Job: the cushion of the driver's seat in a toy racing car, standing out forward from the seat back. Count: 20,000 a year.

Datum is the seat back's front face, on the car's centreline. The seat back is an upright plate, 3 mm thick, with a level slot 9.92 mm wide and 2.92 mm high. The plywood gauges 2.8 to 3.2 mm and is sorted in steps of 0.05 mm; seat back and cushion come from one sheet, and the slot's height is always cut 0.08 mm under its gauge. Sizes here are for 3 mm. The cockpit's side walls close in toward the front: their inner faces are 30 mm apart at the datum and 25 mm apart 16 mm ahead of it. The steering wheel's lower edge is about 28 mm ahead, so stay within 20 mm.

A hand leaning on the seat back doesn't load this piece. Reckon with a fingertip of 5 N on its front edge. No glue, and it is put in by hand before the seat goes into the car.

The slot calls for a tab 10 mm wide and 3 mm thick, and a plate of 3 mm plywood gives that tab and the cushion in one laser-cut piece. It grips by 0.08 mm both ways and ends flush behind the seat back.

The plate is 23 mm wide at the seat back and 19 mm at the front, following the walls and clearing them by about 3.5 mm a side. It stands out just under 16 mm. The front edge is slightly bowed and its corners are eased, since fingers reach it.

It is a cantilever on its tab: 5 N x 16 mm = 80 N mm on a section of 10 x 3 mm gives about 5 MPa, low for plywood whose face grain runs fore and aft, along the tab. The piece must be laid out on the sheet that way: across the grain the 1 mm core of three equal plies would carry nearly all of it, at about 48 MPa, and basswood breaks at about 60 MPa. The wide shoulders beside the tab bear on the seat back and keep the cushion square to it.

The model, in OpenSCAD:

```openscad
// Seat base.

$fn = 360;

PLY = 3;  // as gauged, 2.8 to 3.2: the tab's reach follows it, the tab's width stays as it is
TAB = 10;
LEAD_IN = 0.4;  // on the tab's end
SEAT_BASE = [[0, -16, 30], [9.5, -14.5, 0.8], [11.5, 0], [0, 0]];
eps = 0.01;

function unit(v) = v / norm(v);
function xy(corner) = [corner.x, corner.y];

// The arc of radius r that rounds the convex corner p, counterclockwise from a to b.
function arc(a, p, b, r) =
    let (
        u = unit(a - p),
        v = unit(b - p),
        half = acos(u * v) / 2,
        centre = p + unit(u + v) * r / sin(half),
        start = atan2(u.x, -u.y),
        sweep = 180 - 2 * half,
        steps = ceil($fn * sweep / 360)
    )
    [for (i = [0:steps]) centre + r * [cos(start + sweep * i / steps), sin(start + sweep * i / steps)]];

// A flat shape through corners [x, y], counterclockwise, rounded where they are [x, y, radius].
module outline(corners) {
    n = len(corners);
    polygon([
        for (i = [0:n - 1])
            let (c = corners[i])
            each is_undef(c[2])
                ? [xy(c)]
                : arc(xy(corners[(i + n - 1) % n]), xy(c), xy(corners[(i + 1) % n]), c[2])
    ]);
}

// The corners of a half outline, followed by their mirror images across x = 0.
function both_sides(half) = [
    each half,
    for (i = [len(half) - 1:-1:0]) if (half[i].x != 0) [-half[i].x, half[i].y, half[i][2]]
];

// A tab that stands out along +y, with its corners led in.
module tab(width, reach = PLY) {
    outline(both_sides([[width / 2, -eps], [width / 2, reach - LEAD_IN], [width / 2 - LEAD_IN, reach]]));
}

linear_extrude(PLY)
    union() {
        outline(both_sides(SEAT_BASE));
        tab(TAB);
    }
```
